Where a conveyor's cables rise out of a machine's steel deck, people may step, so the spot needs a marked, firm surround. Two cable bushes stand 20 mm to each side of the surround's centre. Their bodies are 28 mm across, their flanges 33 mm, and the flanges rest on the surround's top. The bodies are 21 mm long and must still pass 12.7 mm of deck and a 4.76 mm tube wall below it. The deck offers three M4 threads on a 44 mm radius, at 0, 120 and 240° from the line square to the bushes. It is used indoors, 150 a year.

This is a flat marker that must survive a boot. Laser-cut S235, powder coated yellow, suits that and needs no tool.

The bush sets the thickness. Of its 21 mm, deck and tube wall take 17.46, which leaves 3.54. A 3.04 mm sheet fits within that.

The two holes are 29 mm, so the bushes are gripped by the deck and not by this sheet. Their 33 mm flanges hide the 0.5 mm gap. Between the holes 11 mm of steel remains.

The disc is 110 mm across. That puts about 7 mm of sheet outside the M4 screw heads on their 44 mm radius, and a round edge has no corner to catch a shoe. The screw holes are 4.5 mm, which takes up small errors between three threads and two bushes.

The part in FreeCAD (millimetres):

```python
"""Cable disc."""

import math

import FreeCAD as App
import Part
from FreeCAD import Vector

DUCT_PITCH = 40
DUCT_D = 28
DISC_D, DISC_T, DISC_CIRCLE = 110, 3.04, 44
DOWN = Vector(0, 0, -1)
CLEAR = {3: 3.4, 4: 4.5, 5: 5.5, 6: 6.6, 8: 9, 10: 11, 12: 13.5}


def spots(points, z=0):
    return [Vector(x, y, z) for x, y in points]


def at_angles(r, angles, z=0):
    return [Vector(r * math.cos(math.radians(a)), r * math.sin(math.radians(a)), z) for a in angles]


def drill(shape, places, d, depth):
    return shape.cut([Part.makeCylinder(d / 2, depth, p, DOWN) for p in places])


part = Part.makeCylinder(DISC_D / 2, DISC_T)
part = drill(part, spots([(0, -DUCT_PITCH / 2), (0, DUCT_PITCH / 2)], DISC_T), DUCT_D + 1, DISC_T)
part = drill(part, at_angles(DISC_CIRCLE, (0, 120, 240), DISC_T), CLEAR[4], DISC_T)

result = part
Part.show(result)
```
